Two posts join a small robot's floor plate to the yoke that carries its arms and head; 40 posts are needed a year. Take z 0 at the floor plate and x 0 at the outer face of the yoke's leg, with +x outward and dimensions in mm. The floor takes two M3 screws at x 11, y ±13. The yoke's leg is 48 wide, ends at z 133.5 and takes two M3 screws at y ±13, z 139.5. Bracing plates lie against the post at y -24 and y 24, each with M3 screws at x -8.5, z 66.5 and 121.5; their screws can only be driven from outside. Each post carries about 1.1 kg, and a blocked arm twists it with 3.4 N m about the x direction. The room is dry.

One piece of 2 mm 5052-H32, laser cut and bent, gives the foot, the web and the seats for both bracing plates. The foot turns outward, where its screws can be reached. Two flanges turn inward, 48 mm apart over their outer faces, and make the post a channel.

The flanges end at z 129.5, because higher up they would run into the yoke's 48 mm wide leg. Above them the flat web laps the leg. The flanges have 4.2 mm holes for clinched M3 nuts, since nobody can hold a loose nut inside.

The foot is the weak place. 3.4 N m over screws 26 mm apart loads each with 131 N, 9 mm from the web. On half the 38 mm width that gives 131 x 9 / (19 x 2² / 6) = 93 MPa, about half the sheet's yield stress. The web also has three 24 mm windows.

The model, in CadQuery:

```python
"""Upright. A channel with a foot; the web's inner face is at x = 0, the foot's sole at z = 0."""

import cadquery as cq

SHEET, BEND_R = 2, 2  # 5052 brackets
M3_CLEAR = 3.4
CLINCH_D = 4.2
EAR_Z = 27
HORN_FACE = 44.5
HOLDER_WEB = 15
RELIEF = 2
HUB_LENGTH = 19.5
SHOULDER_X = 92
YOKE_X = SHOULDER_X - HOLDER_WEB - HUB_LENGTH - HORN_FACE + EAR_Z
FOOT_HEIGHT = 5
PLATE_THICK = 1.5
FLOOR_Z = FOOT_HEIGHT + PLATE_THICK
FRAME_HALF = 24
UPRIGHT_TOP, UPRIGHT_FLANGE, UPRIGHT_FLANGE_Z, UPRIGHT_FOOT = 152, 16, (14, 136), 16
UPRIGHT_WINDOW, UPRIGHT_WINDOW_ZS = 24, (36, 76, 116)
LAP_SCREW_Z, LAP_SCREW_PITCH, FOOT_SCREW_X = 146, 26, 51
BOARD_PLATE_Z = 95
BOARD_PLATE_SCREWS = [(x, y) for x in (-31.5, 31.5) for y in (-22, 33)]

FLANGE_NUTS = [(x - YOKE_X, BOARD_PLATE_Z + y - FLOOR_Z) for x, y in BOARD_PLATE_SCREWS if x > 0]

flat = FRAME_HALF - SHEET - BEND_R - RELIEF / 2
low, high = (z - FLOOR_Z for z in UPRIGHT_FLANGE_Z)
top = UPRIGHT_TOP - FLOOR_Z

# web and foot
strip = (
    cq.Workplane("XZ")
    .polyline([(0, 0), (UPRIGHT_FOOT, 0), (UPRIGHT_FOOT, SHEET), (SHEET, SHEET), (SHEET, top), (0, top)])
    .close()
    .extrude(flat, both=True)
    .edges(cq.selectors.NearestToPointSelector((SHEET, 0, SHEET)))
    .fillet(BEND_R)
    .edges(cq.selectors.NearestToPointSelector((0, 0, 0)))
    .fillet(BEND_R + SHEET)
)
strip = strip.edges("|X").edges(">Z").fillet(3)
strip = strip.edges("|Z").edges(">X").fillet(3)

# web and flanges
inside = (
    cq.Workplane("XY", origin=(SHEET - UPRIGHT_FLANGE, 0, low))
    .box(UPRIGHT_FLANGE - SHEET, 2 * (FRAME_HALF - SHEET), high - low, centered=(False, True, False))
    .edges("|Z and >X")
    .fillet(BEND_R)
)
channel = (
    cq.Workplane("XY", origin=(SHEET - UPRIGHT_FLANGE, 0, low))
    .box(UPRIGHT_FLANGE, 2 * FRAME_HALF, high - low, centered=(False, True, False))
    .edges("|Z and >X")
    .fillet(BEND_R + SHEET)
    .cut(inside)
)
channel = channel.edges("|Y").edges("<X").fillet(3)

# holes
windows = (
    cq.Workplane("YZ")
    .pushPoints([(0, z - FLOOR_Z) for z in UPRIGHT_WINDOW_ZS])
    .circle(UPRIGHT_WINDOW / 2)
    .extrude(2 * SHEET, both=True)
)
lap_screws = (
    cq.Workplane("YZ")
    .pushPoints([(s * LAP_SCREW_PITCH / 2, LAP_SCREW_Z - FLOOR_Z) for s in (-1, 1)])
    .circle(M3_CLEAR / 2)
    .extrude(2 * SHEET, both=True)
)
foot_screws = (
    cq.Workplane("XY")
    .pushPoints([(FOOT_SCREW_X - YOKE_X, s * LAP_SCREW_PITCH / 2) for s in (-1, 1)])
    .circle(M3_CLEAR / 2)
    .extrude(2 * SHEET, both=True)
)
flange_nuts = (
    cq.Workplane("XZ")
    .pushPoints(FLANGE_NUTS)
    .circle(CLINCH_D / 2)
    .extrude(FRAME_HALF + SHEET, both=True)
)

result = strip.union(channel).cut(windows).cut(lap_screws).cut(foot_screws).cut(flange_nuts)
```
